Seal a service window in the upper face of a robot's arm, a box tube with a window 100 by 24 mm. A flat metal cover, 124 by 34 mm and 2 mm thick, closes it with four M3 screws at 56 mm to each side along the arm and 9 mm across it, measured from the window's centre. The cover is to sit 1 mm above the tube. Rain and hose water must stay out, and the cover comes off whenever the chain inside is tightened. The chain and its turnbuckle stay at least 5 mm below the tube's outer face. One is fitted to each of 30 robots a year.

A thin cover on four small screws cannot press hard rubber evenly, so the seal has to be soft. Closed-cell foam of 1.5 mm is squeezed to 1 mm, which takes up the bow of the cover between its screws and lets no water through. It does not seal the screws themselves, whose threads go right through the tube's wall. They are set in medium thread locker, afresh each time the cover comes off, and are turned only until the cover stands 1 mm above the tube, since nothing hard stops it there.

I leave the sheet whole instead of cutting out the window. Chain and turnbuckle stay 5 mm below, so nothing touches the foam. A whole sheet also does not stretch or twist as a frame would, with sides only 5 mm wide.

The outline follows the cover, 124 by 34 mm with 4 mm corners. That gives 12 mm of seal at the ends. The screw holes are 3.4 mm. A laser cuts it from sheet without a die.

CAD program (CadQuery, mm):

```python
"""Window gasket."""

import cadquery as cq

CLEAR = {2: 2.4, 2.5: 2.9, 3: 3.4, 4: 4.5, 5: 5.5, 6: 6.6, 8: 9}


def grid(xs, ys):
    return [(x, y) for x in xs for y in ys]


foam_t = 1.5
window_cover_size = (124, 34)
window_screws = grid((-56, 56), (-9, 9))

thickness = foam_t

result = (
    cq.Workplane("XY")
    .box(*window_cover_size, thickness, centered=(True, True, False))
    .edges("|Z")
    .fillet(4)
    .faces(">Z")
    .workplane(origin=(0, 0, 0))
    .pushPoints(window_screws)
    .hole(CLEAR[3])
)
```
